The skirt's front and rear ends are closed by one design, used twice: 20 a year, in white.

Measure from the wheel axle along the vehicle, from the centreline across, and from the ground up. The shell meets flat side panels at the axle. Their outer faces are 500 mm out, their top is at 570 mm with a 28 mm edge radius, and the skirt's foot is at 185 mm. The tyre is 456 mm in diameter and rises 32 mm.

The shell rests on a deck whose top is at 567 mm and which ends 261 mm from the axle. It has M6 threads at 27 mm, 458 mm either side, and at 251 mm, on the centreline and 305 mm either side. Leave the deck open to 225 mm from the axle and 432 mm out. Stay within 320 mm of the axle.

A 22 mm stop button sits in the middle of the end wall at 470 mm, and an 18 mm lamp in each side wall, 40 mm along and 514 mm up. Students will bump into it.

Twenty a year suits vacuum forming. Two shells back to back make a closed box, so both are formed in one pull over one mould and sawn apart at the axle. The material is ABS, about 3.2 mm thick once formed, which gives under a bump and takes paint. The box has nearly three times the area of its footprint, so the sheet starts at about 9 mm, and is blown up before the pull so that it thins evenly.

The walls lean 1.2° so that the box comes off the mould, but the side panels are upright. The arch, 275 mm in radius about a point 215 mm up, leaves wall at the joint only above 490 mm. I let the shell stand only 0.2 mm proud of the panels at 520 mm, so the step at the joint stays under a millimetre. The arch also clears the risen tyre by 2 mm.

At that height the shell reaches 292 mm from the axle and covers the deck's end. The rim has 9 mm holes for its M6 screws, so the seam can be set by 1.5 mm before tightening. Opening and arches are routed, and holes drilled, after forming.

CAD program (build123d, mm):

```python
"""End shell. Its origin is on the centreline at the axle, level with the skirt's foot, 185 mm above the ground; x runs toward the vehicle's end."""

import math
from functools import cache
from build123d import *

SIDES = (-1, 1)
CLEAR = {3: 3.4, 4: 4.5, 5: 5.5, 6: 6.6, 8: 9, 10: 11, 12: 13, 16: 17}  # clearance holes
AXLE_X = 595
BODY_W, BODY_TOP, SKIRT_Z, SKIN, EDGE_R, SEAM = 1000, 570, 185, 3, 28, 1
SHELL_L, SHELL_PLUMB_Z = 292, 520  # an end shell's length from the axle, at the height where it is as wide as the side panel
SHELL_LEAN = 1.2  # draft of the end shells' walls
SHELL_PROUD = 0.2  # the formed wall is so much thicker than the sheet metal
ARCH_R, ARCH_Z = 275, 215
OPENING_L, OPENING_W, OPENING_R = 1640, 864, 25
RIM_SCREW_Y, RIM_SCREW_X = 458, 846
SHELL_SCREW_X = 622
SHELL_SCREWS_Y = (-305, 0, 305)
MARKER_X, MARKER_Z, MARKER_HOLE = 635, 514, 19
STOP_Z, STOP_HOLE = 470, 22.3  # a stop button in each end
X, Y, Z = Vector(1, 0, 0), Vector(0, 1, 0), Vector(0, 0, 1)
ON = (Align.CENTER, Align.CENTER, Align.MIN)
CUT = Mode.SUBTRACT


def sin(angle):
    return math.sin(math.radians(angle))


def cos(angle):
    return math.cos(math.radians(angle))


def at(point, z=Z, x=None):
    """A place: its origin, and the ways of its z and x."""
    z = Vector(z).normalized()
    return Location(Plane(Vector(point), x_dir=x if x is not None else (Y if abs(z.X) > 0.9 else X - z * z.X), z_dir=z))


def pegs(d, length, way, *points, mode=Mode.ADD):
    """Adds cylinders that start at the points."""
    with Locations(*[at(p, way) for p in points]):
        Cylinder(d / 2, length, align=ON, mode=mode)


def bores(d, depth, way, *points):
    """Cuts holes that start at the points."""
    pegs(d, depth, way, *points, mode=CUT)


def shell_form(inset, under=0):
    """Both end shells back to back as they are formed, inset from their outside."""
    lean, high, plumb = math.tan(math.radians(SHELL_LEAN)), BODY_TOP - SKIRT_Z - inset, SHELL_PLUMB_Z - SKIRT_Z
    with BuildPart() as form:
        for z in (-under, high):
            with BuildSketch(Plane.XY.offset(z)):
                out = (plumb - z) * lean - inset
                Rectangle(2 * (SHELL_L + out), BODY_W + 2 * out)
        loft(ruled=True)
        fillet([e for e in form.edges() if e.center().Z > 1], EDGE_R - inset)
    return form.part


def on_shell(way, along, z):
    """A place on the outside of the end shell's wall that faces that way."""
    out = (SHELL_L if way.X else BODY_W / 2) + (SHELL_PLUMB_Z - z) * math.tan(math.radians(SHELL_LEAN))
    return at(way * out + (Y if way.X else X) * along + Z * (z - SKIRT_Z), way * cos(SHELL_LEAN) + Z * sin(SHELL_LEAN)) * Pos(0, 0, SHELL_PROUD)


def arch_sketch(x):
    with BuildSketch(Plane.XZ) as arch:
        with Locations((x, ARCH_Z - SKIRT_Z)):
            Circle(ARCH_R)
            Rectangle(2 * ARCH_R, 2 * ARCH_R, align=(Align.CENTER, Align.MAX))
    return arch.sketch


MARKER_SEATS = [on_shell(Y * s, MARKER_X - AXLE_X, MARKER_Z) for s in SIDES]
STOP_SEAT = on_shell(X, 0, STOP_Z)
SHELL_HOLES = [(SHELL_SCREW_X - AXLE_X, s * RIM_SCREW_Y) for s in SIDES] + [(RIM_SCREW_X - AXLE_X, y) for y in SHELL_SCREWS_Y]


@cache
def make_end_shell():
    top = BODY_TOP + SHELL_PROUD - SKIRT_Z
    with BuildPart() as shell:
        add(shell_form(-SHELL_PROUD))
        add(shell_form(SKIN, 5), mode=CUT)
        split(bisect_by=Plane.YZ.offset(SEAM / 2))
        extrude(arch_sketch(0), BODY_W, both=True, mode=CUT)
        with BuildSketch(Plane.XY.offset(top)):
            RectangleRounded(OPENING_L - 2 * AXLE_X, OPENING_W, OPENING_R)
        extrude(amount=-SKIN - 1, mode=CUT)
        bores(CLEAR[8], SKIN + 1, -Z, *[(*p, top) for p in SHELL_HOLES])
        with Locations(*MARKER_SEATS):
            Cylinder(MARKER_HOLE / 2, 4 * SKIN, mode=CUT)
        with Locations(STOP_SEAT):
            Cylinder(STOP_HOLE / 2, 4 * SKIN, mode=CUT)
    return shell.part


result = make_end_shell()
```
